The column carries a robot's mist head up and down by 370 mm, and two UV lamps with it. It slides through a collar whose opening is an octagon, 166 × 108 mm with flats of 93 and 58 mm. Four felt pads in the collar stand 0.5 mm off the column's slanted faces, and a rubber wiper on top touches it all round. From its foot to the head's underside it measures 467 mm. A bracket below and the head above each take four M5 screws at x ±55, y ±27 mm from its axis. The lamps, 16 mm tubes 288 mm long, face out to both sides at x ±69 mm; on a 0.6 mm reflector, their sockets hold them 14 mm above the column's seats, with M3 screws 111 and 441 mm above the foot and, 14 mm from each toward the lamp's middle, a lead in an 8 mm grommet. Fillers beyond both ends of each lamp take M3 screws at 80 and 458 mm. Inside, a fixed duct 63 mm across and several cables must pass. If the head is blocked, the lift pushes with 400 N. The lamps' light and disinfectant fog reach it; 200 a year.

One section runs the whole length, so it is worth its own extrusion die: 6063-T6, sawn to 467 mm and painted. Light doesn't harm the metal, and the paint keeps the fog off it. But the lamps' UV-C chalks ordinary paint, most of all on the channel sides, 12 mm from the tubes, so the paint must be a fluoropolymer one (PVDF), which stands both light and fog. The foot is milled square, because an error there would lean the head.

The outside is an octagon of 162 × 104 mm, 2 mm inside the collar all round and 0.5 mm off its felt pads. A channel 40 mm wide and 26 mm deep in each narrow side puts its floor at x 55, which sets the lamps at 69 and keeps them below the surface. The channel floors are still about 100 mm apart inside, so the 63 mm duct and the cables pass.

The wall is 2.4 mm. That is too thin for the socket screws, so a rib makes the channel floor 4.5 mm thick along its middle. Four screw ports with 4.2 mm cores are part of the section and are tapped M5, 15 mm deep, at both ends. At 400 N the thrust is under 1 MPa.

CAD program (CadQuery, mm):

```python
"""Mast column."""

import math
import cadquery as cq


def pair(x, y):
    return [(x, y), (-x, y)]


def quad(x, y, about=(0, 0)):
    return [(about[0] + i * x, about[1] + j * y) for j in (-1, 1) for i in (1, -1)]


MAST = (162, 104)
MAST_FLATS = (92, 56)
MAST_WALL = 2.4
MAST_Z = 528
MAST_TOP = 995
MAST_L = MAST_TOP - MAST_Z
CHANNEL, PORT = (40, 26), (55, 27)  # lamp channels: width, depth; screw ports
LAMP_RIB = (4.5, 12)
PORT_CORE, PORT_THREAD, CHANNEL_FLOOR = 4.2, 15, MAST[0] / 2 - CHANNEL[1]
LAMP_L = 288
LAMP_TOP = 948 - MAST_Z
LEAD_HOLE = 8
HOLDER_SCREW_Z, HOLDER_LEAD_Z = (LAMP_TOP - LAMP_L - 21, LAMP_TOP + 21), (LAMP_TOP - LAMP_L - 7, LAMP_TOP + 7)
PLUG_SCREW_Z = (80, 458)


def octagon(grow=0.0, r=8):
    """A bar with the outline of the mast, grown all round."""
    (w, d), (front, side) = MAST, MAST_FLATS
    corners = [(w / 2, -side / 2), (w / 2, side / 2), (front / 2, d / 2)]
    corners += [(-x, y) for x, y in corners[::-1]] + [(-front / 2, -d / 2), (front / 2, -d / 2)]
    outline = cq.Workplane("XY").polyline(corners).close()
    if grow:
        outline = outline.offset2D(grow, "intersection")
    return outline.extrude(MAST_L).edges("|Z").fillet(r + grow)


def rounded_bars(places, width, height, r):
    """Bars of rounded rectangular section, as long as the mast."""
    return cq.Workplane("XY").pushPoints(places).rect(width, height).extrude(MAST_L).edges("|Z").fillet(r)


def cross_bores(heights, d):
    """Holes through the floors of both lamp channels."""
    return (
        cq.Workplane("YZ")
        .pushPoints([(0, z) for z in heights])
        .circle(d / 2)
        .extrude(CHANNEL_FLOOR + 0.5, both=True)
    )


PORTS = quad(*PORT)

(w, _), (gap, deep) = MAST, CHANNEL

port_walls = (
    cq.Workplane("XY")
    .pushPoints([(x, y - math.copysign(3, y)) for x, y in PORTS])
    .slot2D(15.4, 9.4, 90)
    .extrude(MAST_L)
)
hollow = (
    octagon(-MAST_WALL)
    .cut(rounded_bars(pair(w / 2, 0), 2 * (deep + MAST_WALL), gap + 2 * MAST_WALL, 3 + MAST_WALL))
    .cut(port_walls)
)

column = (
    octagon()
    .cut(rounded_bars(pair(w / 2, 0), 2 * deep, gap, 3))
    .cut(hollow)
    .union(rounded_bars(pair(CHANNEL_FLOOR - LAMP_RIB[0] / 2, 0), *LAMP_RIB, 1))
    .cut(cq.Workplane("XY").pushPoints(PORTS).circle(PORT_CORE / 2).extrude(MAST_L))
)

for z in (0, MAST_L - PORT_THREAD):
    column = column.cut(
        cq.Workplane("XY", origin=(0, 0, z)).pushPoints(PORTS).circle(5 / 2).extrude(PORT_THREAD)
    )
column = column.cut(cross_bores(HOLDER_SCREW_Z + PLUG_SCREW_Z, 3))
column = column.cut(cross_bores(HOLDER_LEAD_Z, LEAD_HOLE))

result = column
```
